- Gives a control box's lid something to locate on and screw to, at the front and at the back.
- Datum: the wall's top edge, at mid-width. Walls are 2 mm steel sheet, with 316 mm clear between the side walls.
- Keep the first 4 mm inside both side walls free for other parts.
- The lid is 2 mm sheet. Its inner face stands 1 mm outside the wall's inner face, and its lower edge is 0.5 mm above the wall.
- Lid screws: M4, at x ±99, 8 mm above the edge, driven from outside.
- A fan behind the front wall reaches to 35 mm below the edge.
- The lid comes off for service, and the box shakes with each cycle. 600 a year.

The lid has to come off often, so the threads need more depth than 2 mm sheet offers. A 4 mm strip gives an M4 screw almost six turns without separate nuts.

The strip is 30 mm high and straddles the wall's edge. The lower 15 mm lies against the wall and is spot-welded there. The upper 15 mm stands up inside the lid and centres it with 1 mm of play. Its lower edge stays 20 mm above the fan.

At 300 mm long it ends 8 mm short of each side wall, which leaves 4 mm to the parts there and clears the bent corner. The two threads sit at ±99 mm, 8 mm above the edge. Corners have a 3 mm radius, so they do not catch the lid or a hand.

DC01 suits spot welding to the sheet. The strip is laser-cut flat, tapped, and powder-coated with the box. Both threads are plugged for the coating, as powder in them would jam the lid screws.

The part in CadQuery (millimetres):

```python
"""End lip."""

import cadquery as cq

BOTH = (-1, 1)
LIP_H = 30
LIP_SCREW_Z = 8
LIP_END_L = 300
LIP_END_SCREW = 99
LIP_T = 4

length = LIP_END_L
screw = LIP_END_SCREW

lip = (
    cq.Workplane("XY")
    .box(length, LIP_T, LIP_H, centered=(True, False, True))
    .edges("|Y")
    .fillet(3)
)

# Threads at their major diameter
lip = lip.cut(
    cq.Workplane("XZ")
    .pushPoints([(s * screw, LIP_SCREW_Z) for s in BOTH])
    .circle(4 / 2)
    .extrude(-LIP_T)
)

result = lip
```
